- Connects two pivots on the side of a leg-exercise machine, so that the thigh frame follows the calf.
- Datum: the lower pivot; x points to the upper pivot, 118.9 mm away.
- Both pivots are brass bushes of 7.94 mm diameter. Between flange and washer, 4.4 mm of length is free.
- Beside it, at x = 36 and 20 mm off the line, stands the axis of a knob, 21 mm in diameter. The knob begins level with the link's outer face. Fingers must be able to grip it when the machine is parked; from there the link swings away from it.
- Load: up to 600 N along the line of the pivots, push or pull, if a child's leg resists.
- The link turns through about 85° at each stroke, slowly.
- Seen and touched; wiped with disinfectant.
- 400 a year.

A straight link would be in the way. With a 19 mm width its edge would lie 20 − 9.5 = 10.5 mm from the knob's axis, exactly at the knob's rim. I therefore bow the link 19 mm to the other side, which leaves about 15 mm for fingers.

The bow costs bending: 600 N × 19 mm = 11.4 N m. On a section of 19 × 4 mm that is 47 MPa, plus 8 MPa of direct stress. Stainless 304 yields at about 205.

The thickness follows from the bushes: 4 mm leaves 0.4 mm of side play. The ends are round about the pivots, with 5.5 mm of metal round each eye.

Laser cutting gives the whole outline from sheet. The two eyes are then drilled and reamed to 8 mm, since they are running fits. Polished stainless needs no coating that the washers could wear off.

Laser cutting leaves the outline's edges sharp, just where fingers reach for the knob. They are therefore rounded to 0.5 mm on both faces before the link is polished.

The model, in FreeCAD:

```python
"""Curved link."""

import math
import FreeCAD as App
import Part
from FreeCAD import Vector


def polar(length, angle):
    return Vector(length * math.cos(math.radians(angle)), length * math.sin(math.radians(angle)), 0)


KNEE = Vector(-340, 73, 0)
THIGH_ANGLE = -7
THIGH_LENGTH = 165
LOWER_Z = 35
PIVOT_D = 8
LINK_FOOT_X = -400
LINK_T = 4
LINK_W = 19
LINK_BOW = 19
LINK_EDGE = 0.5  # radius on the outline's edges, for the fingers at the knob
THIGH_END = KNEE - polar(THIGH_LENGTH, THIGH_ANGLE)
LINK_FOOT = Vector(LINK_FOOT_X, LOWER_Z, 0)
LINK_SPAN = (LINK_FOOT - THIGH_END).Length

# Centre line: an arc through both pivots, bowed towards +y
bow_radius = (LINK_SPAN**2 / 4 + LINK_BOW**2) / (2 * LINK_BOW)
dx = LINK_W / 2 * (LINK_SPAN / 2) / bow_radius
dy = LINK_W / 2 * (bow_radius - LINK_BOW) / bow_radius

z = -LINK_T / 2
outer_start = Vector(-dx, dy, z)
outer_mid = Vector(LINK_SPAN / 2, LINK_BOW + LINK_W / 2, z)
outer_end = Vector(LINK_SPAN + dx, dy, z)
inner_start = Vector(dx, -dy, z)
inner_mid = Vector(LINK_SPAN / 2, LINK_BOW - LINK_W / 2, z)
inner_end = Vector(LINK_SPAN - dx, -dy, z)

outline = Part.Wire([
    Part.Arc(outer_start, outer_mid, outer_end).toShape(),
    Part.Arc(outer_end, Vector(LINK_SPAN + dy, -dx, z), inner_end).toShape(),
    Part.Arc(inner_end, inner_mid, inner_start).toShape(),
    Part.Arc(inner_start, Vector(-dy, -dx, z), outer_start).toShape(),
])
link = Part.Face(outline).extrude(Vector(0, 0, LINK_T))

# The outline only: flange and washer cover the eyes' edges
link = link.makeFillet(
    LINK_EDGE,
    [e for e in link.Edges if abs(abs(e.CenterOfMass.z) - LINK_T / 2) < 1e-4],
)

for x in (0, LINK_SPAN):
    link = link.cut(Part.makeCylinder(PIVOT_D / 2, LINK_T + 2, Vector(x, 0, -LINK_T / 2 - 1)))

result = link
Part.show(result)
```
